A stereo camera and its tilting mount, about 0.6 kg together, hang from four rubber vibration mounts below a cross bar on our rover's mast. We need the piece between bar and rubber.

Take x along the bar from the camera's middle, and y across it from the bar's. The weight hangs about 35 mm in front of the bar's middle. The bar is a slotted profile, 20 mm wide, with its slot facing down; M5 nuts sit in it at x = −84 and 52 mm. The rubber mounts are 10 mm across and stand at (±42, ±22) mm. Each has an M4 stud 5 mm long pointing up, which must not stand up beside the bar. Shocks reach 3.5 g. The piece stays outdoors. Two a year.

The rubber mounts stand wider than the bar, so something flat has to reach out on both sides of it. A plate does that, laser-cut from 5052 aluminium and painted, with the threads masked.

The studs decide its thickness. At 5 mm the plate takes their whole length in tapped M4 holes, about seven turns, and nothing stands out on top. Loose nuts up there would be awkward to hold beside the bar. Bending hardly counts: a shock gives 0.6 × 9.81 × 3.5 = 21 N. As the weight hangs 35 mm forward, the two front mounts take 21 × 57 / 44 = 27 N, 12 mm outside the bar's edge.

The outline is 165 × 64 mm with 8 mm corners. It is centred between the two bar screws, at x = −16, so the four threads lie off-centre in the plate. The bar screws pass through 5.5 mm holes.

The part in FreeCAD (millimetres):

```python
"""Hanger plate. The origin is the middle of its underside, which lies at x = -16 from the camera's middle."""

import FreeCAD as App
import Part
from FreeCAD import Vector

CLEAR = {3: 3.4, 4: 4.5, 5: 5.5, 6: 6.6, 8: 9, 10: 10.5}

HANGER, HANGER_X, HANGER_SCREW = (165, 64, 5), -16, 68
ISOLATORS = [(sx * 42, sy * 22) for sx in (-1, 1) for sy in (-1, 1)]


def plate(length, width, r, t, holes):
    """A flat piece on z = 0; holes are (x, y, diameter)."""
    flat = Part.makeBox(length, width, t, Vector(-length / 2, -width / 2, 0))
    corners = [e for e in flat.Edges if e.BoundBox.ZLength > t / 2]
    flat = flat.makeFillet(r, corners)
    return flat.cut([Part.makeCylinder(d / 2, t + 2, Vector(x, y, -1)) for x, y, d in holes])


# Tapped M4, through
HANGER_HOLES = [(x - HANGER_X, y, 4) for x, y in ISOLATORS]
HANGER_BOLTS = [(way * HANGER_SCREW, 0, CLEAR[5]) for way in (-1, 1)]

hanger = plate(*HANGER[:2], 8, HANGER[2], HANGER_BOLTS + HANGER_HOLES)

result = hanger
Part.show(result)
```
